One of two upright plates carrying a ceiling hoist's winch; 60 yearly, indoors, light. Positions are x/z from the housing's bottom middle; stay within ±275/1.5–198.5 and clear of the housing's corners, rounded 97 at −x and 78 at +x below, 18 above. Your half of the strap's pull reaches 4.05 kN in a stall: along x at the drum, along x and down at the roller pin, up at the bridge. The reducer's torque, 304 N m in a stall, comes into this plate alone.

- Reducer: 70 spigot, twelve M5 on 82, first at 15°: −182/97
- Roller pin, 17: 136.15/40.6
- Rail beams, 5 mm dowel, M6 at x±8.5: 185/132, −97/132
- M5 bridge: 134.5/7.5, 175.5/7.5
- M5 ties: −254/90, −135/20
- M5 motor posts: −62.14/55, −62.14/139, −2.14/55, −2.14/139; midway the motor, 60 square, passes through
- M5 cover posts: 254/181, 215/34, −47/174, −255/176, 18/33, −214/42
- M4 lugs, x±8: 115/14.2, −163/14.2, 45/188.8, −225/188.8
- M4 keeper: 165.85/40.6
- M4 electronics: 21.5/124, 130.5/124, 15.5/68, 76.5/68
- M3 switches, height adjustable by 3: 93.9/80.15, 116.1/69.85, −108.9/93.65, −131.1/83.35
- Angle sensor, M7: 151.85/25; 2 mm grooved pin for its spring: 185/26

All interfaces lie in one plane, so this is a flat plate, laser cut from 4.76 mm 6061-T6. The laser makes the outline, the windows and the screw clearances in one pass.

It isn't accurate enough for the reducer's spigot or the roller pin. Those two seats are bored on the mill, and the dowel holes are reamed, so that drum, roller and rail beams stand true to each other.

In a stall the pin presses with √2 × 4.05 = 5.7 kN. On 17 × 4.76 mm that is 71 MPa, which the alloy bears without a bush. The bridge puts 2.0 kN on each of its two M5, 85 MPa, and the reducer's torque 0.62 kN on each of its twelve, 26 MPa; the plate bears these too.

The outline runs out in arms to the far cover posts and lugs and stays low between them. One of its nine windows lets the motor through; the others take out metal between the load paths to save mass.

The electronics screw straight into M4 threads in the plate. The switches get upright slots with 3 mm of adjustment. The plate stays uncoated.

CAD program (CadQuery, mm):

```python
"""Near plate, drawn lying flat: the height z is y here, and the inner face lies on z = 0."""

import math
import cadquery as cq

CLEAR = {2: 2.4, 3: 3.4, 4: 4.5, 5: 5.5, 6: 6.6, 8: 9, 10: 11}  # clearance holes
HALF_L = 279
HOUSE_H = 200
SKIN = 1.21
R_BOSS_END = 97
BELLY_SCREWS = [(x, y) for x in (115, -163) for y in (-77, 77)]
TOP_SCREWS = [(x, y) for x in (45, -225) for y in (-77, 77)]
BELLY_DIMPLE_H = 3
STRAP_X, DRUM_X, DRUM_Z = 155, R_BOSS_END - HALF_L, R_BOSS_END
PLATE_T = 4.76
FRONT_X, REAR_X = 185, -97  # rail beams
BEAM_Z = 132
BEAM_SCREW_X = 8.5
LUG_SCREW_X = 8
LUG_SCREW_H = 10
TIE_RODS = [(-254, 90), (-135, 20)]
COVER_SCREWS = [(254, 181), (215, 34), (-47, 174), (-255, 176), (18, 33), (-214, 42)]
BRIDGE_LOW = 2
BRIDGE_TOP = 13
BRIDGE_SCREW_X = 20.5
STRAP_T = 1.3
CORE_D = 40
COIL_TURNS = 14
COIL_D = CORE_D + 2 * COIL_TURNS * STRAP_T
HOUSING_PILOT = 70
HOUSING_PCD = 82
BELT_SPAN = 149.86
MOTOR_X = DRUM_X + BELT_SPAN
MOTOR_POSTS = [(x, z) for x in (-30, 30) for z in (-42, 42)]
ROLLER_D = 36
LOAD_PIN_D = 17
KEEPER_D = 14
KEEPER_GAP = 4.7
STRAP_RUN_Z = DRUM_Z - (COIL_D - STRAP_T) / 2
ROLLER_AT = (STRAP_X - (ROLLER_D + STRAP_T) / 2 - 0.2, STRAP_RUN_Z - (ROLLER_D + STRAP_T) / 2 - 0.2)
KEEPER_AT = (ROLLER_AT[0] + (ROLLER_D + KEEPER_D) / 2 + KEEPER_GAP, ROLLER_AT[1])
PRONG_D = 5
FORK_ANCHOR = (185, 26)
FORK_AT = (STRAP_X - (PRONG_D + STRAP_T) / 2, 25)
SWITCH_HOLES = [(-11.1, -5.15), (11.1, 5.15)]
SWITCH_SETTING = 3
SLACK_AT = (105, 75)
STRAP_END_AT = (-120, 88.5)
LIFT_DRIVE_AT, LIFT_DRIVE_SIZE = (76, 124), (118, 74, 26)
RESISTOR_AT, RESISTOR_SIZE = (46, 68), (70, 32, 24)


def circle_of(diameter, count, start=0, centre=(0, 0)):
    """The places on a bolt circle."""
    angles = [math.radians(start + 360 * k / count) for k in range(count)]
    return [(centre[0] + diameter / 2 * math.cos(a), centre[1] + diameter / 2 * math.sin(a)) for a in angles]


def rounded(points):
    """A closed wire through the corners (x, y, radius)."""
    wire = cq.Wire.makePolygon([cq.Vector(x, y, 0) for x, y, _ in points], close=True)
    for x, y, radius in points:
        corner = min(wire.Vertices(), key=lambda v: (v.Center() - cq.Vector(x, y, 0)).Length)
        wire = wire.fillet2D(radius, [corner])
    return wire


BRIDGE_SCREW_Z = (BRIDGE_LOW + BRIDGE_TOP) / 2
PLATE_OUTLINE = [(-186, 7, 6), (114, 7, 10), (126, BRIDGE_LOW, 10), (184, BRIDGE_LOW, 6), (196, 19, 10), (227, 23, 10), (227, 45, 10), (182, 58, 16), (207, 122, 20), (268, 176, 8), (256, 194, 8), (200, 148, 20),
                 (74, 148, 10), (62, 196, 6), (28, 196, 6), (16, 148, 10), (-30, 148, 8), (-38, 184, 8), (-56, 184, 8), (-64, 148, 8), (-84, 148, 8), (-91, 178, 8), (-109, 178, 8),
                 (-118, 148, 12), (-196, 150, 16), (-208, 196, 6), (-244, 196, 10), (-268, 178, 9), (-234, 134, 20), (-265, 100, 10), (-265, 80, 10), (-246, 61, 8), (-230, 56, 8), (-224, 31, 9), (-196, 34, 10)]
NEAR_WINDOWS = [[(142, 66, 6), (170, 66, 6), (189, 116, 6), (142, 116, 6)], [(30, 150, 4), (60, 150, 4), (53, 178, 4), (37, 178, 4)], [(-229, 148, 4), (-208, 148, 4), (-215, 178, 4), (-229, 178, 4)],
                [(-183, 24, 5), (-146, 24, 5), (-146, 42, 5), (-183, 42, 5)],
                [(-122, 20, 5), (6, 20, 5), (6, 44, 5), (-122, 44, 5)], [(30, 20, 5), (64, 20, 5), (64, 46, 5), (30, 46, 5)], [(-101, 60, 5), (-78, 60, 5), (-78, 114, 5), (-101, 114, 5)],
                [(-68, 64, 4), (2, 64, 4), (2, 130, 4), (-68, 130, 4)], [(30, 92, 6), (122, 92, 6), (122, 134, 6), (30, 134, 6)]]
DRUM_AT = (DRUM_X, DRUM_Z)
LUG_LOW, LUG_TOP = BELLY_DIMPLE_H + SKIN, HOUSE_H - SKIN
LUGS = [(x, LUG_LOW, 1) for x, y in BELLY_SCREWS if y > 0] + [(x, LUG_TOP, -1) for x, y in TOP_SCREWS if y > 0]  # x, seat, way into the lug
LUG_SCREWS = [(x + dx, z + way * LUG_SCREW_H) for x, z, way in LUGS for dx in (-LUG_SCREW_X, LUG_SCREW_X)]
BEAM_SCREWS = [(x + dx, BEAM_Z) for x in (FRONT_X, REAR_X) for dx in (-BEAM_SCREW_X, BEAM_SCREW_X)]
BRIDGE_SCREWS = [(STRAP_X + side * BRIDGE_SCREW_X, BRIDGE_SCREW_Z) for side in (-1, 1)]
MOTOR_SPACERS = [(MOTOR_X + x, DRUM_Z + z) for x, z in MOTOR_POSTS]
SWITCHES = [SLACK_AT, STRAP_END_AT]  # both hang above the strap: slack, it sags away from the first; as the drum empties, it rises against the second
SWITCH_WAYS = (1, -1)  # along x: the first one's lever points to the roller, where the taut strap hardly rises as the drum empties; the second one's points to the drum
SWITCH_SCREWS = [(x + way * u, z - v) for (x, z), way in zip(SWITCHES, SWITCH_WAYS) for u, v in SWITCH_HOLES]
HOUSING_SCREWS = circle_of(HOUSING_PCD, 12, 15, DRUM_AT)


def end_holes(centre, size):
    """The two screws in the ears of a drive or resistor."""
    return [(centre[0] + side * (size[0] / 2 - 4.5), centre[1]) for side in (-1, 1)]


# Holes of the plate: places, diameter
PLATE_HOLES = [
    (COVER_SCREWS + TIE_RODS + BRIDGE_SCREWS + MOTOR_SPACERS + HOUSING_SCREWS, CLEAR[5]),
    (BEAM_SCREWS, CLEAR[6]),
    (LUG_SCREWS + [KEEPER_AT], CLEAR[4]),
    ([FORK_AT], 7.3),
    ([DRUM_AT], HOUSING_PILOT),
    ([ROLLER_AT], LOAD_PIN_D),
    (end_holes(LIFT_DRIVE_AT, LIFT_DRIVE_SIZE) + end_holes(RESISTOR_AT, RESISTOR_SIZE), 4),  # tapped
    ([(FRONT_X, BEAM_Z), (REAR_X, BEAM_Z)], 5),  # reamed
    ([FORK_ANCHOR], 2),  # reamed
]

plate = (
    cq.Workplane("XY")
    .newObject([rounded(PLATE_OUTLINE)] + [rounded(window) for window in NEAR_WINDOWS])
    .toPending()
    .extrude(PLATE_T)
)

# Each strap switch is set up or down in its slots.
plate = (
    plate.faces(">Z").workplane(origin=(0, 0, PLATE_T))
    .pushPoints(SWITCH_SCREWS)
    .slot2D(SWITCH_SETTING + CLEAR[3], CLEAR[3], 90)
    .cutBlind(-PLATE_T)
)

for places, d in PLATE_HOLES:
    plate = plate.faces(">Z").workplane(origin=(0, 0, PLATE_T)).pushPoints(places).hole(d)

result = plate
```
